Outer half of a toy robot's right thigh. Datum: hip axis at the seam plane; mm.

- Hip: a screw head, 13.5 across flats, seats 3.8 outward on the inner half's 15.2 mm tube. A 12 mm tool must reach it.
- Knee axis: 9 forward, 47 down. The shin bears 12.7 outward. Its spigot, 11.6 across and 3.5 long, has a lug 6 wide reaching 9.8, which points down and swings 60 degrees back.
- The knee's 8 mm screw needs a captive nut, 12.4 square and 6 long; the inner half backs it 0.9 outward.
- The inner half brings 2.3 × 8 steel screws at 10.6 back, 13 down, and 8 forward, 30.8 down.
- Trim hooks, 3 mm square, enter the front at the seam, 3 and 20 down.
- The hanging arm passes 19 outward, drawing in to 14 at 20 up. With the arm swung right up, its shoulder armour comes down to 17.6 up, at 10.5 outward.
- Clamp 64 N; up to 67 N fore and aft at the sole, 106 below the knee.
- 100,000 a year.

The knee screw pulls its nut towards the shin, so nut and bearing face belong in the same half. The clamp then never loads the seam.

This half is moulded in ABS and pulled outward, with 1.5 mm walls. A square pocket, 12.7 mm wide, opens towards the seam and takes the nut. A 1.7 mm floor separates it from the knee's socket, which is 11.9 mm across and 3.8 mm deep. The socket's two opposite sectors each give the 60 degrees of swing.

Over the hip, a round well 17.9 mm across clears both the screw head and the tool. Ribs 1.5 mm thick tie the nut's block to this well. The steel screws enter bosses with 1.9 mm pilots, whose lips also line up the halves.

One lug is too little of a stop for the full load. 67 N at the sole is 7.1 N m, or about 900 N on a single lug's 13.5 mm² face. ABS yields there at roughly 42 N on the sole. The shin's designer is therefore asked for a second lug of the same size, pointing up, and this socket has the second sector, in which that lug swings forward. The spigot's 0.15 mm of play all round lets both lugs bear. Each then takes about 450 N, or 33 MPa, and yield moves up to about 84 N on the sole. Until the shin has that second lug, the stop falls short of the 67 N, though the screw still keeps the leg on.

The part in CadQuery (millimetres):

```python
"""Right thigh outer, drawn as the left one and mirrored at the end.

The origin is on the hip axis in the robot's middle, so this part's seam lies at x = -34.5 and outward is -x; y runs back, z up.
"""

import math
import cadquery as cq

FRONT = cq.Plane.named("XZ")
SIDE = cq.Plane.named("YZ")
WALL = 1.5
RIB = 1.2
DRAFT = math.tan(math.radians(1))
LINE = 0.9
LINE_DEPTH = 0.4
PLAY = 0.2
FAR = 70
HIP_Z = 153
KNEE_Y = -9
KNEE_Z = 106
KNEE_RANGE = (0, 60)
KNEE_LUGS = (-90, 90)  # the shin's two lugs share the load on the knee's stop
BORE_D = 8.4
NUT_W = 12.4
NUT_H = 6
POCKET_W = NUT_W + 0.3
SPIGOT_L = 3.5
SOCKET_D = 11.9
END_PLAY = 0.3
LUG = (9.8, 6)
KNEE_NUT_DEPTH = SPIGOT_L + END_PLAY + WALL + 0.2  # from a socket's mouth to its nut
PILOT_D = 1.9
BOSS_D = 5
BOSS_LIP = 1.5
THIGH_X, THIGH_R, THIGH_FRONT, KNEE_X, HIP_WELL_D = 34.5, 19.5, 21.5, 47.2, 18.5
THIGH_STEPS = [(10.5, 0.2), (14.5, 2), (18, 6)]
THIGH_SHAPE = [(20, 25), (20, -13.4), (28.5, -17), (28.5, -32), (24, -35), (24, -50), (45, -50), (45, -34.5), (47, -31), (54, -21), (54, -2),
               (50.5, 12), (35, 24.6)]  # the upper corner is cut so that the shoulder armour swings past it
DRUM_R, DRUM_END = 14.7, 14.5
DRUM_PAD = [(25.5, -3.5), (THIGH_X, -5), (43.8, -3.5), (43.8, 5.5), (THIGH_X, 7), (25.5, 5.5)]
THIGH_VENT, THIGH_VENT_RIBS = [(41, -16), (55, -9), (55, -37), (41, -30)], (-18.3, -22.3, -26.3)
THIGH_RIVETS, THIGH_LINE = [(-11, -11.5), (3, -14.5), (-8, -17.5), (8, -11), (-3, -20)], [(-13.5, -5), (-12.5, -8.5), (-3, -13), (6, -9.5), (11, -5.5)]
THIGH_SCREWS = [(10.6, -13), (-8, -30.8)]
BOSS_TIES = [[(9.6, -11.6), (5.6, -6.8)], [(11.6, -14.2), (17, -21)], [(-6.6, -31.4), (12, -36)], [(-9.6, -30.2), (-24, -26)]]
THIGH_RIBS = [[(-15.4, -41), (-15.4, -24), (-7, -7)], [(-1.8, -41), (0.5, -9.6)]]  # from the knee's nut to the hip's well
STRUT_TABS = (-3, -20)
TAB_W = 3
KNEE = (KNEE_Y, KNEE_Z - HIP_Z)
THIGH_SEAM = cq.Plane.named("YZ", (THIGH_X, 0, 0))


def moved(points, du, dv=0):
    return [(u + du, v + dv) for u, v in points]


def oblong(u0, u1, v0, v1):
    return [(u0, v0), (u1, v0), (u1, v1), (u0, v1)]


def inset(points, by):
    """The outline with its edges moved inward, all alike."""
    edges = list(zip(points, points[1:] + points[:1]))
    turn = math.copysign(1, sum(p[0] * q[1] - q[0] * p[1] for p, q in edges))
    lines = []
    for p, q in edges:
        a, b = turn * (p[1] - q[1]) / math.dist(p, q), turn * (q[0] - p[0]) / math.dist(p, q)
        lines.append((a, b, a * p[0] + b * p[1] + by))
    return [((c * e - b * f) / (a * e - b * d), (a * f - c * d) / (a * e - b * d)) for (a, b, c), (d, e, f) in zip(lines[-1:] + lines, lines)]


def stroke(points, width=LINE):
    """The outline of a line of that width."""
    ways = [(cq.Vector(*q) - cq.Vector(*p)).normalized() for p, q in zip(points, points[1:])]
    sides = [(a + b).cross(cq.Vector(0, 0, 1)) * (width / 2 / (1 + a.dot(b))) for a, b in zip(ways[:1] + ways, ways + ways[-1:])]
    return [(u + s.x, v + s.y) for (u, v), s in zip(points, sides)] + [(u - s.x, v - s.y) for (u, v), s in zip(points, sides)][::-1]


def tiers(plane, rows):
    """A flat-faced loft through (height, outline) rows."""
    rings = [[plane.toWorldCoords((u, v, h)) for u, v in points] for h, points in rows]
    walls = [[a[k - 1], a[k], b[k], b[k - 1]] for a, b in zip(rings, rings[1:]) for k in range(len(a))]
    faces = [cq.Face.makeFromWires(cq.Wire.makePolygon(corners, close=True)) for corners in (rings[0], *walls, rings[-1])]
    return cq.Workplane(obj=cq.Solid.makeSolid(cq.Shell.makeShell(faces)))


def prism(plane, points, start, end, draft=0.0):
    return tiers(plane, [(start, points), (end, inset(points, abs(end - start) * draft))])


def lozenge(plane, points, depth, draft=DRAFT):
    """A prism with draft both ways from the parting plane."""
    far = inset(points, depth * draft)
    return tiers(plane, [(-depth, far), (0, points), (depth, far)])


def section(plane, at):
    """A workplane for (radius, height) profiles about the plane's normal through at."""
    return cq.Workplane(cq.Plane(plane.toWorldCoords(at), plane.yDir, plane.xDir))


def turned(plane, at, profile):
    """A (radius, height) profile revolved about the plane's normal through at."""
    return section(plane, at).polyline(profile).close().revolve(360, (0, 0, 0), (0, 1, 0))


def pin(plane, at, d, start, end, draft=DRAFT):
    """A round pin, d across at its start, that narrows toward its end; a negative draft widens it."""
    return turned(plane, at, [(0, start), (d / 2, start), (d / 2 - abs(end - start) * draft, end), (0, end)])


def tube(plane, at, bore, d, start, end):
    """A boss that is d across at its free start and thickens toward its root."""
    grow = abs(end - start) * DRAFT
    return turned(plane, at, [(bore / 2, start), (d / 2, start), (d / 2 + grow, end), (bore / 2 - 0.6 * grow, end)])


def dome(plane, at, r, start, rim, top):
    """A stud with a spherical crown."""
    half = math.atan2(top - rim, r)
    ball = r / math.sin(2 * half)
    return (
        section(plane, at)
        .moveTo(0, start)
        .lineTo(r, start)
        .lineTo(r, rim)
        .threePointArc((ball * math.sin(half), top - ball * (1 - math.cos(half))), (0, top))
        .close()
        .revolve(360, (0, 0, 0), (0, 1, 0))
    )


def boss_lip(plane, at):
    r = BOSS_D / 2 - PLAY / 2
    return turned(plane, at, [(PILOT_D / 2, 0), (r, 0), (r, 0.3 - BOSS_LIP), (BOSS_D / 2 - 0.3, -BOSS_LIP), (PILOT_D / 2, -BOSS_LIP)])


def socket(plane, at, start, end, angles, d, lug, draft=0.0):
    """The room for a spigot whose lug swings between the two angles, from its floor at start."""
    reach, side, (first, last) = lug[0] + 0.4, lug[1] / 2 + 0.01, sorted(angles)
    corners = [(first, 1, -side), (first, 2 * reach, -side), *((first + (last - first) * k / 4, 2 * reach, 0) for k in (1, 2, 3)), (last, 2 * reach, side),
               (last, 1, side)]
    fan = [(0, 0)]
    for angle, u, v in corners:
        c, s = math.cos(math.radians(angle)), math.sin(math.radians(angle))
        fan.append((u * c - v * s, u * s + v * c))
    sector = prism(plane, moved(fan, *at), start, end, -draft).intersect(pin(plane, at, 2 * reach, start, end, -draft))
    return pin(plane, at, d, start, end, -draft).union(sector)


def knee_socket(lug, wall):
    return socket(SIDE, KNEE, KNEE_X - SPIGOT_L - END_PLAY - wall, KNEE_X + 1, [lug + a for a in KNEE_RANGE], SOCKET_D,
                  (LUG[0] + wall, LUG[1] + 2 * wall), 0.01)


def square(at, half):
    return moved(oblong(-half, half, -half, half), *at)


def nut_well(plane, at, nose, way):
    """A pocket for a nut that goes in along the pull: its block, and the room for the nut. way leads from the nut's seat to its back."""
    return (prism(plane, square(at, POCKET_W / 2 + RIB + 0.1), nose + way * NUT_H, nose - way * 15, -DRAFT),
            prism(plane, square(at, POCKET_W / 2), nose, nose + way * (NUT_H + 2), -DRAFT))


def thigh_body(wall=0.0):
    front, r = wall - THIGH_FRONT, THIGH_R - wall
    middle = THIGH_R - THIGH_FRONT
    low, mid, diagonal = math.radians(-15), math.radians(37.5), r * math.sqrt(0.5)
    back = (r * math.cos(low), r * math.sin(low))
    heel = (back[0] + 36 * math.sin(low), back[1] - 36 * math.cos(low))
    steps = THIGH_STEPS
    if wall:
        steps = [(h - wall / 2, by) for h, by in steps[:-1]] + [(steps[-1][0] - wall, steps[-1][1] - wall / 2)]
    body = (
        cq.Workplane(THIGH_SEAM)
        .moveTo(*back)
        .threePointArc((r * math.cos(mid), r * math.sin(mid)), (0, r))
        .lineTo(middle, r)
        .threePointArc((middle - diagonal, diagonal), (front, 0))
        .lineTo(front, wall - 37.5)
        .lineTo(KNEE_Y, KNEE[1] + wall)
        .lineTo(*heel)
        .close()
    )
    for (h0, by0), (h1, by1) in zip([(0, 0), *steps], steps):
        if h0 > 0:
            body = body.faces(">X").wires().toPending()
        body = body.extrude(h1 - h0, taper=math.degrees(math.atan2(by1 - by0, h1 - h0)))
    return body.intersect(prism(FRONT, inset(THIGH_SHAPE, wall), -30, 30))


def drum(wall=0.0):
    r, end = DRUM_R - wall, DRUM_END + wall
    dish = [(0, end + 1), (7.8, end + 1)] + ([] if wall else [(8.8, end)])
    face = KNEE_X - 1.4 * wall
    return turned(SIDE, KNEE, [*dish, (r - 3.8, end + wall / 2), (r - 0.25, end + 5 - wall / 4), (r, THIGH_X), (r - 0.2, face - 0.8), (r - 1, face), (0, face)])


def thigh_skin():
    """The outside, with its vent, rivets, line and drum."""
    body = thigh_body()
    skin = body.cut(prism(FRONT, THIGH_VENT, 15, 30).cut(body.translate((0, 0.55, 0))))
    for z in THIGH_VENT_RIBS:
        rib = [(40.5, z - 1.1), (48.5, z - 0.8), (48.5, z + 0.8), (40.5, z + 1.1)]
        skin = skin.union(body.translate((0, 0.1, 0)).intersect(prism(FRONT, rib, 15, FAR)))
    for at in THIGH_RIVETS:
        skin = skin.union(dome(SIDE, at, 1, 51.2, 52.55, 53))
    skin = skin.cut(prism(THIGH_SEAM, stroke(THIGH_LINE), THIGH_STEPS[-1][0] - LINE_DEPTH, 25))
    pad = drum().translate((0, -0.7, 0)).intersect(prism(FRONT, moved(DRUM_PAD, 0, KNEE[1]), 15, 30))
    return skin.union(drum()).union(pad)


def make_left_thigh_outer():
    """The outer half. The knee's nut lies in its drum."""
    block, pocket = nut_well(SIDE, KNEE, KNEE_X - KNEE_NUT_DEPTH, -1)

    # the room inside, less the ribs and the screw bosses
    inside = [block, pin(SIDE, (0, 0), HIP_WELL_D + 2 * RIB, THIGH_X - 1, 60, -DRAFT)]
    inside += [knee_socket(lug, RIB) for lug in KNEE_LUGS]
    ribs = [stroke(tie, RIB) for tie in BOSS_TIES] + [stroke(rib, WALL) for rib in THIGH_RIBS]
    inside += [prism(THIGH_SEAM, rib, -1, 22, -0.01) for rib in ribs]
    inside += [tube(THIGH_SEAM, at, PILOT_D, BOSS_D, -1, 40) for at in THIGH_SCREWS]
    hollow = thigh_body(WALL).union(drum(WALL))
    for rib in inside:
        hollow = hollow.cut(rib)

    # the half outward of the seam
    half = thigh_skin().cut(hollow).intersect(cq.Workplane(THIGH_SEAM).rect(200, 200).extrude(FAR))
    for at in THIGH_SCREWS:
        half = half.union(boss_lip(THIGH_SEAM, at))

    half = half.cut(pin(SIDE, (0, 0), HIP_WELL_D - 0.6, THIGH_X - 1, 60, -DRAFT)).cut(pocket)
    for lug in KNEE_LUGS:
        half = half.cut(knee_socket(lug, 0))
    half = half.cut(pin(SIDE, KNEE, BORE_D, KNEE_X - KNEE_NUT_DEPTH - 1, KNEE_X, 0))
    for z in STRUT_TABS:
        tab = oblong(-30, 2 - THIGH_FRONT, z - (TAB_W + PLAY) / 2, z + (TAB_W + PLAY) / 2)
        half = half.cut(lozenge(THIGH_SEAM, tab, (TAB_W + PLAY) / 2))
    return half


result = make_left_thigh_outer().mirror("YZ")
```
